Two of these, back to back on a robot's axle, drive a 75 mm wide T10 track belt on 54 teeth, with the belt's 12 mm guide rib running between them. The axle is Ø20 with a 6 mm key, 18 mm long; from the face beside the rib, where an Ø26 sleeve bears, the axle's collar or a circlip stops the piece 20 mm away. One must carry the whole 28 Nm drive torque if its partner's key is loose; grit gets in, low weight matters, and 80 are needed a year.

Eighty a year does not pay for a casting pattern and its machining, so each starts as a turned 6061-T6 blank. The mill then cuts the belt grooves, recess and windows, and the keyway is broached.

The web stands at the rib side and is 3 mm thick. Six Ø46 windows leave spokes 6 mm wide at their narrowest. The rim is bored out to 79 mm radius, which leaves 1.4 mm under the rounded groove floors. That is thin, but the metal between grooves stiffens it.

The Ø32 hub keeps the full 20 mm length that collar and circlip need. At 28 Nm the key pushes with 2.8 kN. On 12 mm of straight key that stands 2.5 mm out of the axle this is 93 MPa, well within the alloy.

One belt groove lies on the keyway's centreline. A piece turned over for the other side of the rib therefore still has its teeth in line.

CAD program (CadQuery, mm):

```python
"""Pulley half."""

import math
import cadquery as cq


def polar(radius, angle, centre=(0, 0)):
    return (centre[0] + radius * math.cos(math.radians(angle)), centre[1] + radius * math.sin(math.radians(angle)))


def ring(radius, count, first=0):
    return [polar(radius, first + 360 * k / count) for k in range(count)]


LEAD_IN = 0.4
KEY_PLAY = 0.02  # on a keyway
KEYWAYS = {12: (4, 2.5, 7.8), 17: (5, 3, 10.8), 20: (6, 3.5, 12.8)}  # DIN 6885: width, depth in the shaft, floor in the hub
BELT_PITCH = 10
PITCH_LINE = 0.925
PULLEY_TEETH = 54
PULLEY_R = PULLEY_TEETH * BELT_PITCH / math.tau - PITCH_LINE
GROOVE_MOUTH, GROOVE_FLANK = 6.3, 20
GROOVE_R = 2.1  # a round floor
PULLEY_W, PULLEY_WEB, PULLEY_RIM_R = 20, 3, 79
PULLEY_HUB_D, PULLEY_BORE = 32, 20
PULLEY_HOLES, PULLEY_HOLE_D = ring(52, 6, 30), 46


def hub_keyway(d, length):
    width, _, floor = KEYWAYS[d]
    return cq.Workplane("XY").box(floor, width + KEY_PLAY, length, centered=(False, True, False))


def groove_centre(radius):
    """How far from the axis the centre of a belt groove's round floor lies."""
    flank = math.radians(GROOVE_FLANK)
    return radius - (GROOVE_MOUTH / 2 - GROOVE_R / math.cos(flank)) / math.tan(flank)


def toothed(radius, teeth, width):
    """A T10 pulley's blank, with a groove on +x."""
    centre = (groove_centre(radius), 0)
    roots = [polar(GROOVE_R, way * (90 + GROOVE_FLANK), centre) for way in (-1, 1)]
    mouths = [polar(5, way * GROOVE_FLANK, root) for way, root in zip((-1, 1), roots)]
    gap = (
        cq.Workplane("XY")
        .moveTo(*roots[0])
        .threePointArc(polar(GROOVE_R, 180, centre), roots[1])
        .lineTo(*mouths[1])
        .lineTo(*mouths[0])
        .close()
        .extrude(width)
        .val()
    )
    gaps = cq.Workplane("XY").polarArray(0, 0, 360, teeth).eachpoint(lambda loc: gap.moved(loc))
    return cq.Workplane("XY").circle(radius).extrude(width).cut(gaps)


def make_pulley_half():
    """Two stand back to back, with the belt's guide rib between them."""
    return (
        toothed(PULLEY_R, PULLEY_TEETH, PULLEY_W)
        .faces(">Z")
        .workplane(origin=(0, 0, 0))
        .circle(PULLEY_RIM_R)
        .circle(PULLEY_HUB_D / 2)
        .cutBlind(PULLEY_WEB - PULLEY_W)
        .faces(">Z")
        .workplane(origin=(0, 0, 0))
        .pushPoints(PULLEY_HOLES)
        .hole(PULLEY_HOLE_D)
        .faces(">Z")
        .workplane(origin=(0, 0, 0))
        .cskHole(PULLEY_BORE, PULLEY_BORE + 2 * LEAD_IN, 90)
        .cut(hub_keyway(PULLEY_BORE, PULLEY_W))
    )


result = make_pulley_half()
```
